A birdhouse has a small closed lean-to against one wall. Its roof keeps rain off the lean-to and carries part of a wire ornament.

Datum: the house wall's outer face at floor level, at the lean-to's mid-length.

- Two end boards, 6 mm thick with outer faces 80 mm apart, slope at 45 degrees from 120.5 mm up at the wall to 95.5 mm at 25 mm out.
- An outer wall closes the front at 25 mm out, with a 3 mm thick window on it.
- The roof's upper edge must close against the upright house wall.
- The base board below ends 56 mm out; the main roof ends 72 mm either side of mid-length. Stay within both.
- A staple enters the top by 5.2 mm and should not come through.
- No load beyond the light wire. Exposed to rain, sun and frost.
- Quantity: 3,000 a year.

This is a plain sawn board of 6 mm spruce, thick enough to bury the staple with 0.8 mm to spare. It is painted outside.

The upper edge is cut plumb, so the board's full thickness closes against the house wall and can be glued there. It is 62 mm down the slope and ends 44 mm out from the wall. That is 19 mm past the lean-to's front, so the window sits under cover, and 12 mm inside the base board's edge. The length of 103 mm gives 11.5 mm of overhang at each end.

Besides the glue, two brads go into the end boards. Their 0.8 mm pilot holes are 22 mm down the slope and 37 mm either side of the middle, over the centre of each end board, so the thin edges do not split.

The model, in FreeCAD:

```python
"""Roof of the lean-to (annex), drawn lying flat.

The origin is the middle of the top face's upper edge, which sits on the house wall 129 mm above the brief's datum.
x runs down the slope and z out of the roof; in place the board is tipped 45 degrees.
"""

from math import radians, tan
import FreeCAD as App
import Part
from FreeCAD import Vector

BOARD = 6
PITCH = 45
ANNEX_L = 80
ANNEX_ROOF_L, ANNEX_ROOF_W = 103, 62
BRAD_PILOT = 0.8
ANNEX_BRAD_S = 22
SLOPE = tan(radians(PITCH))
ANNEX_Y = (ANNEX_L - BOARD) / 2
ANNEX_ROOF_BRADS = [(ANNEX_BRAD_S, j * ANNEX_Y) for j in (-1, 1)]


def roof_section(width):
    """A roof board with a plumb-cut upper edge, as (down the slope, out of the roof)."""
    return [(0, 0), (BOARD * SLOPE, -BOARD), (width, -BOARD), (width, 0)]


def roof_board(width, length):
    points = [Vector(x, -length / 2, z) for x, z in roof_section(width)]
    section = Part.Face(Part.makePolygon(points + points[:1]))
    return section.extrude(Vector(0, length, 0))


pilots = [
    Part.makeCylinder(BRAD_PILOT / 2, BOARD + 2, Vector(x, y, -BOARD - 1))
    for x, y in ANNEX_ROOF_BRADS
]
roof = roof_board(ANNEX_ROOF_W, ANNEX_ROOF_L).cut(pilots)

result = roof
Part.show(result)
```
